Sideways guidance for a log crane's sliding extension comes from one part on each side of the jib's mouth. It sits in a plain 40.5 mm hole through the jib's 6 mm wall. A fixed steel face of 39 mm diameter backs it, level with the wall's outside, and the extension's flank runs 10 mm inside that face. Slewing at full torque with the jib hanging presses it with about 9 kN. The extension moves at up to 400 mm/s, often wet and unlubricated, and 240 parts are needed a year.

The hole holds the part on all sides and the steel face takes its thrust, so it needs no fastening: a loose disc that is only ever pressed. PA6 runs against the extension without grease, and a disc is quickly turned from bar.

At 39 mm diameter it drops into the hole by hand, with 1.5 mm to spare. It needs that room: soaked through, PA6 grows by 2 to 3 %, here about 1 mm. A 40 mm disc would reach 40.8 to 41.2 mm, jam in its hole and not come out by hand once it is worn; this one reaches 40.2 mm at most and stays loose. The thickness grows by 0.3 mm at most, which the play at the flank still takes. It is 9.65 mm thick, which leaves 0.35 mm of play at the flank. Of this, 6 mm stay inside the wall and 3.65 mm stand out toward the extension, so the disc cannot tip out of its hole. A 1 mm chamfer on the running edge keeps it from digging into the paint. The remaining 37 mm face carries 9 kN at about 8.4 MPa.

The part in FreeCAD (millimetres):

```python
"""Side pad. Z counts from the running face outward; the steel face backs the other end."""

import FreeCAD as App
import Part
from FreeCAD import Vector

BREAK = 1  # lead-in chamfer
JIB_W = 100
JIB_WALL = 6
SLIDE_W = 80
PAD_PLAY = 0.35
SIDE_PAD_D = 39  # 1.5 under its hole, for soaked PA6 grows by up to 3 %
THIN_PAD = (JIB_W - SLIDE_W) / 2 - JIB_WALL - PAD_PLAY

pad = Part.makeCylinder(SIDE_PAD_D / 2, THIN_PAD + JIB_WALL, Vector(0, 0, 0))
running_edge = [e for e in pad.Edges if abs(e.CenterOfMass.z) < 0.001]

result = pad.makeChamfer(BREAK, running_edge)
Part.show(result)
```
